A steel tube, 100 mm wide, 40 high and with 4 mm walls, ties the two uprights of a travelling gantry together. We need the flange that joins each end to its upright, 600 a year.

From the tube's middle, each upright has M10 threads 67 mm to each side, at mid height. Only the left one has a cable opening, a slot 80 x 20 mm, centred 4 mm above the middle. Cables up to 8 mm thick lie in one row through it. The tube travels in a gap 50 mm high, centred on it, and the welded tie is pushed in through that gap from the side. When the drive stalls with the cutter at the table's edge, one end takes about 1,200 N along the flange and 600 N m about the vertical. Dry and dusty.

The moment governs. Over bolts 134 mm apart, 600 N m pulls one with 4.5 kN, and that bolt stands 17 mm outside the tube. The flange bends there with 76 N m. At 40 mm high and 10 thick that is 115 MPa, about half the yield of S235. At 6 mm it would be over 300 and yield.

It is a flat plate, 160 x 40 x 10, cut by laser and welded to the tube. Keeping the tube's height leaves 5 mm above and below in the gap. The 11 mm holes have 7.5 mm of steel outside them.

The cables pass through a slot 80 x 18 mm, centred 2 mm above the middle. It overlaps the upright's opening over 17 mm of height, twice a cable's thickness, and leaves 9 mm of steel above, 8 at the plate's faces. Left sharp by the laser, its edges would chafe the cables when the gantry shakes. Both are rounded to 1 mm before the plate is welded on, because the tube then hides the inner one.

The part in build123d (millimetres):

```python
"""Tie plate, lying flat about the tube's middle; +Y is up on the machine."""

from collections import namedtuple
from build123d import *

TIE_H = 40
TIE_PLATE_L = 160
TIE_PLATE_T = 10
TIE_BOLTS = 134
WAY_L, WAY_H, WAY_Z = 80, 20, 24  # the left upright's cable opening; its middle lies WAY_Z above the tube's underside
WAY_R = 1  # on both edges of the plate's slot, to spare the cables; rounded before welding
PITCH = {3: 0.5, 4: 0.7, 5: 0.8, 6: 1, 8: 1.25, 10: 1.5, 12: 1, 16: 2}  # M12 is a fine thread
CORE = {3: 2.5, 4: 3.3, 5: 4.2, 6: 5, 8: 6.8, 10: 8.5, 12: 11, 16: 14}
CLEAR = {3: 3.4, 4: 4.5, 5: 5.5, 6: 6.6, 8: 9, 10: 11}
COUNTERBORE = {3: 6, 4: 8, 5: 9.5, 6: 11, 8: 14.5, 10: 17.5}
DOWN = (0, 0, -1)
Bore = namedtuple("Bore", "kind at along d depth through sink", defaults=(True, 0))


def row(pitch, count=2, middle=0):
    return [middle + pitch * (k - (count - 1) / 2) for k in range(count)]


def plain(points, along, d, depth, through=True):
    return [Bore("plain", p, along, d, depth, through) for p in points]


def drill(holes):
    """Cuts a list of holes from the part that is being built."""
    cutters = []
    for kind, at, along, d, depth, through, sink in holes:
        steps = [(d, 0), (d, depth)]
        if kind == "tapped" and not through:
            steps += [(CORE[d], depth), (CORE[d], depth + 3 * PITCH[d])]
        elif kind == "counterbored":
            steps = [(COUNTERBORE[d], 0), (COUNTERBORE[d], sink), (CLEAR[d], sink), (CLEAR[d], depth)]
        elif kind == "countersunk":
            steps = [(2.24 * d, 0), (CLEAR[d], 1.12 * d - CLEAR[d] / 2), (CLEAR[d], depth)]
        outline = Wire.make_polygon([(0, 0, 0), *[(w / 2, 0, z) for w, z in steps], (0, 0, steps[-1][1])])
        cutters.append(Plane(at, z_dir=along) * Solid.revolve(Face(outline), 360, Axis.Z))
    add(cutters, mode=Mode.SUBTRACT)


def plate(w, h, t, radius, holes=()):
    with BuildPart() as piece:
        with BuildSketch():
            RectangleRounded(w, h, radius)
        extrude(amount=t)
        if holes:
            drill(holes)
    return piece.part


TIE_PLATE_HOLES = plain([(x, 0, TIE_PLATE_T) for x in row(TIE_BOLTS)], DOWN, CLEAR[10], TIE_PLATE_T)
t = TIE_PLATE_T
spare = 0

with BuildPart() as end:
    add(plate(TIE_PLATE_L, TIE_H, t, 5, TIE_PLATE_HOLES))
    with BuildSketch():
        with Locations((0, WAY_Z - TIE_H / 2 - 2)):
            SlotOverall(WAY_L + spare, WAY_H - 2 + spare)
    extrude(amount=t, mode=Mode.SUBTRACT)
    levels = end.edges().group_by(Axis.Z)
    fillet([e for e in levels[0] + levels[-1] if abs(e.center().X) < WAY_L / 2 + 1 and abs(e.center().Y) < TIE_H / 2 - 1], WAY_R)

result = end.part
```
